- Spreads the light of four LEDs evenly behind an LCD, in an instrument used at 0 to 40 C.
- Datum: centre of the display.
- LEDs stand on the circuit board at x -58.2, y -24, -8, 8 and 24. Each needs a clear area of 3.8 x 6 mm about its centre, and shines toward +x.
- Lit area: 109.8 x 61.8 mm.
- Room: 120 long inside a steel frame, 69.4 wide between two rubber strips, and 4.4 high between a white film below and a milky film above.
- It carries no load.
- 5,000 a year; the light pattern may need changes after the first samples.

Light has to enter at one end and leave through the face, evenly over 110 mm. Clear acrylic carries it with little loss, and a laser leaves a clear cut edge for it to enter by. Cutting and engraving by laser needs no mould, and a new light pattern is only a new file.

The plate is 119 x 68.6 x 4 mm. The frame leaves 1 mm in length; acrylic grows about 0.3 mm over 40 degrees. Four notches, 6 mm wide and 3.2 deep, take the LEDs and end outside the lit area.

Thirty-eight grooves, 0.15 mm wide and 0.3 deep, run across the plate and scatter the light out. Less light is left further from the LEDs, so the grooves close up from a pitch of 4.4 mm to 1.5. They are 65 mm long, a little more than the lit width. The grooved face lies toward the white film, which returns what escapes downward.

CAD program (CadQuery, mm):

```python
"""Light guide. It is fitted with its grooves toward the reflector."""

import cadquery as cq

ENGRAVE = 0.3
GUIDE, GUIDE_T = (119, 68.6, 0.5), 4
BACKLIGHTS, LED_NOTCH = [(-58.2, y) for y in (-24, -8, 8, 24)], (3.8, 6, 0.5)
GROOVE, GROOVE_X, GROOVE_PITCH, GROOVE_CLOSING = (0.15, 65), -54, 4.4, 0.08  # they scatter the light, closer as it fades
GROOVES = [(GROOVE_X + k * (GROOVE_PITCH - (k - 1) * GROOVE_CLOSING / 2), 0) for k in range(38)]


def pad(size, z0, z1, *places):
    """Draws a rounded rectangle at each place and extrudes it from z0 to z1."""
    width, height, radius = size
    return (
        cq.Workplane("XY")
        .workplane(offset=z0)
        .pushPoints(places or [(0, 0)])
        .rect(width, height)
        .extrude(z1 - z0)
        .edges("|Z")
        .fillet(radius)
    )


guide = pad(GUIDE, 0, GUIDE_T).cut(pad(LED_NOTCH, 0, GUIDE_T, *BACKLIGHTS))

grooves = (
    cq.Workplane("XY")
    .workplane(offset=GUIDE_T)
    .pushPoints(GROOVES)
    .rect(*GROOVE)
    .extrude(-ENGRAVE)
)

result = guide.cut(grooves)
```
